- The throttle of a propane chiller, from 11 to 17 bar down to 0.9 to 5.5 bar absolute.
- A solenoid valve before it is pulsed. The circuit needs 1.5 g/s when warm, with the valve open 60% of the time, and 0.72 g/s when cold.
- Datum: the centre of the valve's outlet, at its mouth, facing rearward. A bush in it takes 2.4 mm tube, 7 mm deep.
- The evaporator's socket is the same. Its mouth faces right, 59 mm left and 55 mm behind, at the same height.
- A 30 x 24 mm foam pad can support it, its centre 25 mm left and 15 mm behind, its top 24 mm below.
- Room: a side panel 12 mm right, a drip tray's rim 32 mm below, an insulated hose 30 mm behind, up to 28 mm left.
- Worst pressure 25 bar; down to −44 °C.
- 600 a year.

With the valve open 60% of the time, 1.5 g/s on average means 1.5 / 0.6 = 2.5 g/s while it flows. I expect that from a 1.0 mm bore about 1.15 m long, to be confirmed by test. The same tube then serves the cold end at 0.72 / 2.5, or roughly 30% open.

The sockets are only some 80 mm apart, so nearly all of that length has to be wound up. Thirteen turns of 13 mm mean radius take 1.06 m in a coil 39 mm long and 28 mm across. Its axis lies level, and it presses about 3 mm into the pad, which steadies it.

From the last turn a tail runs back and makes one bend of 12 mm radius into the evaporator.

Soft copper winds easily and brazes at both ends. The 0.7 mm wall is hardly loaded: 2.5 MPa x 1.7 / 1.4 = 3 MPa.

The part in CadQuery (millimetres):

```python
"""Capillary.

Origin on the floor under the middle of the chiller's front face: x right, y rearward, z up.
The datum, the mouth of the valve's outlet, is at (87, 253, 49.5).
"""

import cadquery as cq

PARTITION_X = -35
LOW_TUBE = 49.5
LAP = 7
LINE_X = 87
DRIER_Y = 118
DRIER_L = 80
VALVE_L = 62
CAPILLARY_D, CAPILLARY_BORE, COIL_R, COIL_PITCH, COIL_TURNS, COIL_Y, CAPILLARY_R = 2.4, 1, 13, 2.8, 13, 268, 12  # 2.5 g/s when fed
FOAM = 13
EVAPORATOR = (73, 191, 2 * FOAM)
EVAPORATOR_PORTS = (40, 154)
EVAPORATOR_Y = 328
GAS_STUB = 24
UP = (0, 0, 1)
LEFT = (-1, 0, 0)

GAS_IN = cq.Vector(PARTITION_X + FOAM + EVAPORATOR[2], EVAPORATOR_Y - EVAPORATOR_PORTS[0] / 2, LOW_TUBE)
CAPILLARY_START = cq.Vector(LINE_X, DRIER_Y + DRIER_L - LAP + VALVE_L - LAP, LOW_TUBE)
COIL_START = cq.Vector(LINE_X, COIL_Y, LOW_TUBE)
COIL_END = cq.Vector(LINE_X - COIL_TURNS * COIL_PITCH, COIL_Y, LOW_TUBE)

coil_at = cq.Location(cq.Plane(origin=(LINE_X, COIL_Y, LOW_TUBE - COIL_R), xDir=UP, normal=LEFT))
coil = cq.Wire.makeHelix(COIL_PITCH, COIL_PITCH, COIL_R).Edges()[0].moved(coil_at)
turns = [coil.moved(cq.Location((-k * COIL_PITCH, 0, 0))) for k in range(COIL_TURNS)]

tail = (
    cq.Workplane("XY", origin=(0, 0, LOW_TUBE))
    .moveTo(COIL_END.x, COIL_END.y)
    .lineTo(COIL_END.x, GAS_IN.y - CAPILLARY_R)
    .tangentArcPoint((-CAPILLARY_R, CAPILLARY_R))
    .lineTo(GAS_IN.x + GAS_STUB - LAP, GAS_IN.y)
    .wire()
)
path = cq.Wire.assembleEdges([cq.Edge.makeLine(CAPILLARY_START, COIL_START), *turns, *tail.val().Edges()])

result = (
    cq.Workplane(cq.Plane(origin=CAPILLARY_START, xDir=UP, normal=(0, 1, 0)))
    .circle(CAPILLARY_D / 2)
    .circle(CAPILLARY_BORE / 2)
    .sweep(path, transition="transformed")
)
```
